- Grips the floor for a two-wheeled, ball-shaped robot of about 330 g, and helps it up when it lies tipped on a wheel's edge.
- Datum: robot's centre, z outward along the axle.
- Wheel rim: 81.4 mm across, z = 21.2 to 27. A groove, bottom radius 39.6, runs from z = 22.4 to 25.7 and is bridged by two keys 4 mm wide, opposite each other.
- The robot's body starts inward of z = 20.5; its belly reaches 43.5 mm from the axle and needs 2 mm above the floor.
- Mass centre: 11.9 mm below the axle, at z = 0.
- Wheel torque up to 0.15 N m; hard floors, thin mats, 3 mm edges.
- Replaceable without glue.
- 100,000 a year.

Belly and clearance set the rolling radius: 43.5 + 2 = 45.5 mm. The material has to grip and to stretch over the rim, so the tread is injection moulded in TPE.

It holds without glue. Its bore is 0.85 mm under the rim in radius, about 2%, so it sits stretched. A tongue fills the groove, and gaps in the tongue fit the two keys, which stop it creeping round under torque.

The outside is drawn under size too, as the stretch carries the lugs outward by about 0.8 mm. With only the bore and tongue under size, the wheel would roll at 46.3 mm instead of 45.5, and the shoulder's centre would lie 11.3 mm from the axle, which leaves 0.6 mm to the mass centre instead of 1.4. So lugs, roots and outer edge are drawn 0.8 mm smaller in radius, with the lug tops at 44.7 mm. The shoulder's arc keeps its 41.9 mm radius and moves in as far, to a centre drawn 9.7 mm from the axle.

Two rows of 48 lugs stand half a pitch apart, so where both touch, as on a mat, one row lands while the other leaves. On a hard floor the inner row carries nearly alone, as the outer row starts 0.3 mm above the floor and rises to 2 mm. Each lug is 3.2 mm wide, and the inner row is 2.2 mm high. The mould parts between the rows.

From z = 23 outward the lugs follow an arc of 41.9 mm radius, centred 10.5 mm from the axle once the tread is on the wheel. With the robot tipped onto this shoulder, that centre lies above the mass centre, so the weight rolls it back toward upright.

CAD program (build123d, mm):

```python
"""Tread."""

from math import sqrt
from build123d import *

STRETCH = 0.8  # the outside is moulded this much smaller in radius, and grows to size as the tread is stretched on
TREAD_R = 45.5 - STRETCH
BAND_HALF = 20.5
WHEEL_GAP = 0.7
TREAD_Z0, TREAD_Z1, LUG_Z1 = BAND_HALF + WHEEL_GAP, 27, 25.8
TREAD_MID = (TREAD_Z0 + LUG_Z1) / 2
LUGS, LUG_W, ROOT_R = 48, 3.2, (43.3 - STRETCH, 42.6 - STRETCH)  # in each of two staggered rows; the root falls away under the outer row
SHOULDER_CENTRE, CROWN_Z = 10.5 - STRETCH, 23
TREAD_GRIP = 0.85  # bore and tongue are moulded this much under the wheel's radii, about 2%, and stretched on
DOME_R = 40.7
GROOVE_R = 39.6
GROOVE_Z = (22.4, 25.7)
KEY_W = 4
UP = (Align.CENTER, Align.CENTER, Align.MIN)
FAR = 60


def block(x, y, z0, z1, w, l, mode=Mode.ADD):
    with Locations((x, y, min(z0, z1))):
        Box(w, l, abs(z1 - z0), align=UP, mode=mode)


def round_corners(outline, corners):
    """Rounds the corners (u, v, radius) of the sketch that is being drawn."""
    for u, v, radius in corners:
        fillet(outline.vertices().sort_by_distance((u, v))[0], radius)


def turned(*points, mode=Mode.ADD):
    """Revolves an outline of (r, z) points about z; a third size rounds that corner."""
    with BuildSketch(Plane.XZ) as outline:
        Polygon(*[point[:2] for point in points], align=None)
        round_corners(outline, [point for point in points if len(point) == 3])
    revolve(outline.sketch.faces(), Axis.Z, mode=mode)


def tread_groove(play=0.0, grip=0.0, mode=Mode.SUBTRACT):
    """The groove round the wheel, bridged by two keys; the tread's tongue fills it."""
    with BuildPart() as groove:
        turned((GROOVE_R - grip, GROOVE_Z[0] + play), (DOME_R + 1, GROOVE_Z[0] - 0.2 + play),
               (DOME_R + 1, GROOVE_Z[1] + 0.2 - play), (GROOVE_R - grip, GROOVE_Z[1] - play))
        block(0, 0, 0, FAR, KEY_W + 2 * play, 2 * FAR, Mode.SUBTRACT)
    add(groove.part, mode=mode)


shoulder = sqrt((TREAD_R - SHOULDER_CENTRE) ** 2 + CROWN_Z**2)
edge = (SHOULDER_CENTRE + sqrt(shoulder**2 - LUG_Z1**2), LUG_Z1)
with BuildPart() as tread:
    # two rows of lugs, half a pitch apart
    for z0, z1, start in ((TREAD_Z0, TREAD_MID, 0), (TREAD_MID, LUG_Z1, 180 / LUGS)):
        with BuildSketch(Plane.XY.offset(z0)):
            with PolarLocations(TREAD_R - 1.5, LUGS, start):
                Rectangle(4, LUG_W)
        extrude(amount=z1 - z0)
    with BuildSketch(Plane.XZ):
        with BuildLine():
            Polyline(edge, (0, LUG_Z1), (0, TREAD_Z0), (TREAD_R - 0.5, TREAD_Z0), (TREAD_R, TREAD_Z0 + 0.5), (TREAD_R, CROWN_Z))
            RadiusArc(edge, (TREAD_R, CROWN_Z), shoulder)
        make_face()
    revolve(axis=Axis.Z, mode=Mode.INTERSECT)
    turned((DOME_R - TREAD_GRIP, TREAD_Z0), (ROOT_R[0], TREAD_Z0), (ROOT_R[0], TREAD_MID), (ROOT_R[1], LUG_Z1), (DOME_R + 0.5 - STRETCH, TREAD_Z1),
           (DOME_R - TREAD_GRIP, TREAD_Z1))
    tread_groove(0.05, TREAD_GRIP, Mode.ADD)

result = tread.part
```
